Forty gearboxes a year need a part that keeps a pinion's roller bearing from walking out of its bore.

- Datum: the pinion's axis and the bearing's outer face, which is flush with the floor of a recess 112 mm across.
- Bearing: 40 × 80 × 23. At that face, its turning inner ring reaches 58 mm across; only the fixed outer ring may be touched.
- The pinion and its bearing go in together first. The pinion's teeth are 62.4 mm across and begin 4 mm above the datum.
- A large gear, 182 mm across, runs 5 mm above the datum, with its centre 114 mm to the right (x in the model) and 8 mm toward −y.
- The iron around the bearing can be tapped M6.
- The teeth are straight, so end thrust is slight.
- It runs in oil.

With almost no thrust to carry, a flat ring is enough: 3 mm mild steel, cut by laser and blackened. It leaves 2 mm under the large gear.

The hole is 72 mm. It has to pass over teeth of 62.4 mm, because the pinion is already in place, and it still covers 4 mm of the outer ring all round. The outside is 110 mm, which fits the recess.

Three M6 screws hold it on a 96 mm circle. Their heads stand higher than the underside of the large gear, so they cannot be spaced evenly with one on its side. They sit at 70°, 180° and 290°, which leaves a gap of 140° toward the gear and about 8 mm between its teeth and the nearest head.

The model, in FreeCAD:

```python
"""Pinion retainer."""

import math
import FreeCAD as App
import Part
from FreeCAD import Vector

CLEAR = {6: 6.6}


def circle_of(d, angles):
    """Points on a bolt circle, at the given angles."""
    turns = map(math.radians, angles)
    return [Vector(d / 2 * math.cos(a), d / 2 * math.sin(a), 0) for a in turns]


RETAINER_SCREWS = circle_of(96, angles=(70, 180, 290))
t = 3

holes = [Part.makeCylinder(CLEAR[6] / 2, t, p) for p in RETAINER_SCREWS]
holes.append(Part.makeCylinder(72 / 2, t))

result = Part.makeCylinder(55, t).cut(holes)
Part.show(result)
```
